This is the metal core that screws three sizes of rubber suction cup to a robot's vacuum holder. Heights run from the plane where the rubber collar ends, positive toward the sheet.

- Below the plane: a male G3/8 stub up to 12 mm long, with a washer that seals on your end face, and a 22 mm open-ended spanner up to 9 mm thick.
- Above it: rubber collars of 38, 39 and 40 mm outside diameter. They carry round supports of 22, 20.5 and 33 mm, which need firm backing. In the tightest cup the rubber's free surface lies at 8.2 mm from radius 10.5 mm outward. Each support has an 8 mm bore for the air.

The rubber pulls away from you with up to 135 N, and the joint must not leak. Expect drawing oil. Every gram rides on the robot's wrist. We need 15,000 a year.

The part is round apart from its spanner flats, so I turn it from 6061-T6 bar and mill the hexagon. Aluminium keeps it light.

The hexagon is 22 mm across flats and 10.5 mm high, clear of the 9 mm spanner. The port is 15 mm deep and ends in a thread relief, so the 12 mm stub never bottoms. A 6 mm hole passes the air through the 2.5 mm floor, inside the rubber's 8 mm bore.

The flange is 31 mm across and 7 mm high, which leaves 1.2 mm of rubber over it in the tightest cup. It narrows to a 25 mm foot. Its 23 mm flat backs the two smaller supports fully and leaves 5 mm unbacked round the 33 mm one.

The rubber is to be bonded on. Over that flat less the bore, 135 N gives 135 / 365 = 0.37 MPa. A 1.2 mm ring rib locks into the collar, with 0.4 mm radii so that it does not cut the rubber.

The model, in CadQuery:

```python
"""Insert M."""

import cadquery as cq

# G3/8: female pipe thread to ISO 228-1, and the hexagon round it
major = 16.662
depth = 15  # to the floor
relief_d = 17  # thread relief
air_d = 6  # reamed hole in the floor
hex_af = 22
corner_d = 24.5  # the hexagon's corners are turned off

# insert for cups 50 to 80
hex_h = 10.5  # higher than an open-ended spanner is thick
flange_d = 31
flange_h = 7
foot_d = 25  # flat that backs the support
rib_w = 1.2  # ring rib that locks into the collar

RELIEF_W = 2.65
RIB_FROM, RIB_TO = 1.2, 2.7  # above the flange's bare face
FLARE_FROM = 3.5  # where the flange starts to narrow to its foot
FOOT_R = 2
RIB_R = 0.4  # no sharp edge cuts the rubber
HEX_CHAMFER, PORT_CHAMFER, AIR_CHAMFER = 0.6, 0.3, 0.3

face, foot = -hex_h, flange_h
thread, relief, air, floor = major / 2, relief_d / 2, air_d / 2, face + depth

# the buried part of the insert: ring rib, flare and foot
edge = flange_d / 2
rib = edge + rib_w
flange = (
    cq.Workplane("XZ")
    .polyline([
        (0, 0),
        (edge, 0),
        (edge, RIB_FROM),
        (rib, RIB_FROM),
        (rib, RIB_TO),
        (edge, RIB_TO),
        (edge, FLARE_FROM),
        (foot_d / 2, foot),
        (0, foot),
    ])
    .close()
    .revolve(360, (0, 0), (0, 1))
)
flange = (
    flange.edges("%CIRCLE")
    .filter(lambda e: RIB_FROM - 0.01 < e.Center().z < RIB_TO + 0.01)
    .fillet(RIB_R)
)
flange = flange.faces(">Z").edges("%CIRCLE").fillet(FOOT_R)

# spanner end
hexagon = (
    cq.Workplane("XY")
    .transformed(rotate=(0, 0, 30))
    .polygon(6, hex_af, circumscribed=True)
    .extrude(face)
)
spanner_end = (
    cq.Workplane("XY")
    .circle(corner_d / 2)
    .extrude(face)
    .faces("<Z")
    .edges()
    .chamfer(HEX_CHAMFER)
    .intersect(hexagon)
)

# port to ISO 228-1 with its thread relief, and the air hole through the floor
bore = (
    cq.Workplane("XZ")
    .polyline([
        (0, face),
        (thread + PORT_CHAMFER, face),
        (thread, face + PORT_CHAMFER),
        (thread, floor - RELIEF_W),
        (relief, floor - RELIEF_W),
        (relief, floor),
        (air, floor),
        (air, foot - AIR_CHAMFER),
        (air + AIR_CHAMFER, foot),
        (0, foot),
    ])
    .close()
    .revolve(360, (0, 0), (0, 1))
)

result = flange.union(spanner_end).cut(bore)
```
